- Job: join two flat frame plates along one long side of a drone's parcel bay, so that they bend as one deep beam.
- Plates: each 1.5 mm thick, with 40 mm between their inner faces.
- Slots in both plates, at 59.3 and 178 mm to either side of the web's middle: 20.25 x 1.25 mm in the lower plate, 20.8 x 1.8 mm in the upper.
- Assembly: the webs stand in the lower plate first; the upper plate then comes down over all ten webs of the frame at once. The webs are glued to both plates.
- Room: 418 mm of length between frame posts.
- Load: up to 0.6 kN of upright shear, when a hard landing presses a battery and an arm down between the legs.
- Environment: outdoor air, -25 to +35 °C, some damp.
- Mass counts: this is an aircraft.
- Quantity: 120 a year.

The web only has to carry shear between two plates, so a flat sheet on edge is enough. I laser-cut it from 1 mm 7075, 396 mm long.

Four 20 mm tabs on each edge fit the plates' slots and stop 0.2 mm short of the outer faces. Glue fills the slots' play: without it the plates could slide about 0.5 mm either way before the tabs bear, and would not bend as one beam. On the upper edge each tab carries a 2.5 mm nose with 45 degree flanks. The noses find the upper plate's slots while these are still up to 2.9 mm out of place along the web. Across the web there is only 0.4 mm to either side, and in the lower slots alone its top can lean by several millimetres, so a comb holds the webs upright until the noses are in. Small chamfers ease the lower tabs in.

Nine 32 x 24 mm slots lighten the sheet and leave 8 mm strips above and below. If this web took the whole 0.6 kN, each strip would carry 300 N. The slots' ends are round, so the worst section lies about 9 mm from a slot's middle, where the strip is 9.1 mm deep: 300 N x 9 mm bends it to about 195 MPa, against a yield of about 500.

CAD program (CadQuery, mm):

```python
"""Bay side web."""

import cadquery as cq

RING_T = 1.5
RING_GAP = 40
WEB_T = 1
TAB_L = 20
TAB_NOSE = 2.5
WEB_L = {"bay side": 396, "bay end": 312, "outer end": 276, "outer side": 168}


def web_tabs(kind):
    count = round(WEB_L[kind] / 90)
    return [(k - (count - 1) / 2) * (WEB_L[kind] - 2 * TAB_L) / (count - 1) for k in range(count)]


kind = "bay side"

length = WEB_L[kind]
count = round(length / 46)
tab_y = RING_GAP / 2 + RING_T - 0.2

# noses lead into the upper ring while a comb holds the webs upright
tab = (
    cq.Workplane("XY")
    .polyline(
        [
            (-TAB_L / 2, -tab_y),
            (TAB_L / 2, -tab_y),
            (TAB_L / 2, tab_y),
            (TAB_L / 2 - TAB_NOSE, tab_y + TAB_NOSE),
            (-TAB_L / 2 + TAB_NOSE, tab_y + TAB_NOSE),
            (-TAB_L / 2, tab_y),
        ]
    )
    .close()
    .extrude(WEB_T)
    .edges("|Z")
    .edges("<Y")
    .chamfer(0.5)
)

plate = cq.Workplane("XY").rect(length, RING_GAP).extrude(WEB_T)
for x in web_tabs(kind):
    plate = plate.union(tab.translate((x, 0, 0)))

slots = cq.Workplane("XY").rarray(length / count, 1, count, 1).slot2D(32, 24).extrude(WEB_T)

result = plate.cut(slots)
```
